- Holds a small plastic spool inside a robot's wrist. Leads are tied to the spool, which must stand on the tilt axis and turn with the wrist.
- Datum: the point where the tilt axis crosses the tool axis.
- Fixed end: an adapter whose rear face lies 30 mm ahead of the datum. It has a slot 12.2 mm wide and 8.6 mm deep, with a flat seat 20.5 mm to the side of the tool axis. The seat has an M3 thread on the slot's midline, 34.25 mm ahead of the datum.
- Space: the motor's side is 20 mm from the tool axis, and a bearing boss begins at 25 mm.
- Spool: 42 mm long from its seat, 18 mm across at its foot, which has a slot 12.2 mm wide and 2 mm deep. Its M4 x 30 screw reaches 3 mm past the seat. It must not twist on its support.
- Pull of the leads: up to 20 N along the tilt axis.
- One per robot, 300 a year.

There are 5 mm between motor and bearing boss, so the support can only be a flat strip. I cut it by laser from 3 mm S235 and zinc-plate it. It passes 0.5 mm from the motor and 1.5 mm from the boss.

The strip is 12 mm wide and 45.5 mm long, with rounded corners. One end enters the adapter's slot by 8.5 mm. The slot's sides keep it from turning, so a single M3 screw is enough there. The spool's foot straddles the strip in the same way, and one long M4 screw draws it down into a thread on the tilt axis.

When the leads pull away from the motor, only the M3 screw holds the strip, 34.25 mm from the tilt axis. Beside the screw's hole 8.6 mm of the width is left, so with 20 N the strip bends at 20 × 34.25 / 12.9 = 53 MPa. S235 yields at 235 MPa. The strip's end moves by about 0.05 mm, which the leads don't notice.

The model, in CadQuery:

```python
"""Spool arm, drawn lying flat.

The origin is on the tilt axis, on the face toward the motor, 20.5 mm to the side of the brief's datum. x points ahead to the adapter, and z away from the motor.
"""

import cadquery as cq

NOSE_Y = -44
ADAPTER_L = 14
J6_MOTOR_Y = NOSE_Y + ADAPTER_L
SPOOL_ARM_T = 3
SPOOL_ARM_W = 12
SPOOL_ARM_IN = 8.5
SPOOL_ARM_X0 = -7
SPOOL_ARM_X1 = SPOOL_ARM_IN - J6_MOTOR_Y
SPOOL_ARM_R = 3.5
SPOOL_ARM_SCREW_X = SPOOL_ARM_IN / 2 - J6_MOTOR_Y
SPOOL_ARM_SCREW_CLEAR = 3.4  # M3
SPOOL_SCREW_M = 4

arm = (
    cq.Workplane("XY")
    .center((SPOOL_ARM_X0 + SPOOL_ARM_X1) / 2, 0)
    .rect(SPOOL_ARM_X1 - SPOOL_ARM_X0, SPOOL_ARM_W)
    .extrude(SPOOL_ARM_T)
    .edges("|Z")
    .fillet(SPOOL_ARM_R)
)

# Clearance hole for the arm's screw, and tapped hole for the spool's screw
arm = (
    arm.faces(">Z")
    .workplane(origin=(0, 0, SPOOL_ARM_T))
    .pushPoints([(SPOOL_ARM_SCREW_X, 0)])
    .hole(SPOOL_ARM_SCREW_CLEAR)
    .faces(">Z")
    .workplane(origin=(0, 0, SPOOL_ARM_T))
    .hole(SPOOL_SCREW_M)
)

result = arm
```
